Please design the carrier for the electronics inside a driverless vehicle. Sixty a year.

It stands between rubber buffers. Two M6 studs point up from below, 290 mm apart; two M4 studs point down directly above them. The buffers' faces are 542 mm apart. The rack must go in from one side after the frame is finished, with the studs already fixed. Cable runs pass round its two ends at several heights, 40 mm outside the left studs and 70 mm outside the right ones.

It carries 21 boxed units, 17.4 kg in all, each on two ears with M4 screws, and one 120 × 80 circuit board on four M3 posts, 110 × 70 apart. With their ears, the units and the board cover 0.20 m². The largest are 174 tall and stand up to 126 off the rack. Leads must be able to cross from one face to the other. Air is clean and dry; the vehicle's jolts are mild.

Between the cable runs, one face offers at most 400 × 542 mm, or 0.22 m². The units need 0.20 m² without any gaps, so they go on both faces of a single upright sheet. This also roughly balances their weight about it.

The sheet is 5052 aluminium, 5 mm thick, 370 wide and 542 high. It is laser-cut and folded once at the top and once at the bottom, with a 7.5 mm inside radius. At 5 mm an M4 thread gets seven turns, so 42 tapped holes replace loose nuts that nobody could reach behind the other face's units.

Both flanges have slots open at the edge, 7.1 wide below and 5 above. The rack slides sideways on to all four studs at once. The units' 171 N and the rack's own weight rest on the two lower buffers, 22 mm from the sheet's middle, which bends the lower flange only lightly. Two 30 mm holes, bushed later, let leads cross.

The part in build123d (millimetres):

```python
"""Rack. The origin lies on the floor under the vehicle's middle, with z up; the sheet's middle is at y = 0.
The lower buffers' faces are at z = 253, and the studs at x = -90 (left) and 200 (right), y = 22."""

import math
from collections import namedtuple
from build123d import *

CHASSIS_Z = 225
CHASSIS_T = 8
RAIL_Z = 810
CROSS_X = (-90, 200)
RACK_T, RACK_X, RACK_HALF, RACK_FLANGE = 5, 65, 185, 36
CABLE_WAYS, CABLE_WAY_D = [(62, 562), (65, 422)], 30  # x and z from the vehicle's origin, and the holes' diameter
Mount = namedtuple("Mount", "m d height stud")  # rubber buffers
RACK_FOOT = Mount(6, 20, 20, 18)
RACK_STAY = Mount(4, 15, 15, 10)
CLEAR = {2.5: 2.9, 3: 3.4, 4: 4.5, 5: 5.5, 6: 6.6, 8: 9, 10: 11}
DOWN = (Align.CENTER, Align.CENTER, Align.MAX)
CUT = Mode.SUBTRACT


def turn(angle):
    return Rot(0, 0, angle)


def ring(pcd, count, start=0):
    """Places on a bolt circle."""
    return [turn(start + 360 * k / count) * Pos(pcd / 2, 0, 0) for k in range(count)]


def grid(dx, dy):
    return [Pos(i * dx / 2, j * dy / 2, 0) for i in (-1, 1) for j in (-1, 1)]


def on(frame, places):
    return [frame * place for place in places]


def drilled(places, d, depth):
    with Locations(*places):
        Cylinder(d / 2, depth, align=DOWN, mode=CUT)


def folded(points, t, r):
    """The section of a bent sheet whose middle runs through the points; r is the inside radius."""
    with BuildSketch() as section:
        with BuildLine():
            FilletPolyline(*points, radius=r + t / 2)
            offset(amount=t / 2, side=Side.BOTH, kind=Kind.INTERSECTION)
        make_face()
        for tip, before in ((points[0], points[1]), (points[-1], points[-2])):  # square ends
            way = Vector(tip) - Vector(before)
            with Locations(Pos(*tip) * turn(math.degrees(math.atan2(way.Y, way.X)))):
                Rectangle(t, 1.2 * t, align=(Align.MIN, Align.CENTER), mode=CUT)
    return section.sketch


CHASSIS_TOP = CHASSIS_Z + CHASSIS_T
RACK_MOUNT_Y = 22
RACK_UNITS = {
    "amplifier": ((60, 150, 120), [(-1, -75, 685), (-1, 0, 685), (-1, 75, 685), (1, -50, 665), (1, 25, 665), (1, 100, 665), (1, 200, 480)]),
    "controller": ((80, 150, 110), [(-1, 190, 685), (1, 178, 665)]),
    "vision": ((110, 110, 40), [(-1, -50, 500)]),
    "converter": ((110, 90, 45), [(-1, -50, 340), (-1, 75, 340)]),
    "radio": ((70, 90, 30), [(-1, 190, 340)]),
    "relay": ((45, 100, 110), [(1, -70, 480)]),
    "contactor": ((55, 80, 60), [(1, 20, 480), (1, 110, 480), (1, 165, 330)]),
    "jaw driver": ((50, 80, 30), [(1, -80, 350)]),
    "release": ((50, 70, 40), [(-1, 45, 490)]),
    "branch": ((35, 90, 40), [(1, 104, 360)]),
    "isolator": ((65, 80, 60), [(1, 20, 360)]),
}
BOARD_SCREWS = grid(110, 70)


def on_rack(side, x, z):
    return Pos(x, side * RACK_T / 2, z) * turn(90 + 90 * side) * Rot(90, 0, 0)


BOARD = on_rack(-1, 150, 500)


def rack_places(kind):
    return [on_rack(*place) for place in RACK_UNITS[kind][1]]


def ear_screws(kind):
    return ring(RACK_UNITS[kind][0][1] + 12, 2, 90)


RACK_SCREWS = [place * screw for kind in RACK_UNITS for place in rack_places(kind) for screw in ear_screws(kind)]
RACK_LOW, RACK_HIGH = CHASSIS_TOP + RACK_FOOT.height, RAIL_Z - RACK_STAY.height
GROMMETS = [on_rack(-1, x, z) for x, z in CABLE_WAYS]

low, high = RACK_LOW + RACK_T / 2, RACK_HIGH - RACK_T / 2
with BuildPart() as rack:
    with BuildSketch(Plane.YZ.offset(RACK_X - RACK_HALF)):
        add(folded([(RACK_FLANGE, low), (0, low), (0, high), (RACK_FLANGE, high)], RACK_T, 1.5 * RACK_T))
    extrude(amount=2 * RACK_HALF)
    for mount, z in ((RACK_FOOT, RACK_LOW), (RACK_STAY, RACK_HIGH - RACK_T)):  # open slots: the rack slides on to the studs
        with BuildSketch(Plane.XY.offset(z)):
            with Locations(*[(x, RACK_MOUNT_Y + RACK_FLANGE / 2) for x in CROSS_X]):
                SlotCenterToCenter(RACK_FLANGE, CLEAR[mount.m] + 0.5, rotation=90)
        extrude(amount=RACK_T, mode=CUT)
    drilled(RACK_SCREWS, 4, RACK_T)
    drilled(on(BOARD, BOARD_SCREWS), 3, RACK_T)
    drilled(GROMMETS, CABLE_WAY_D, RACK_T)

result = rack.part
```
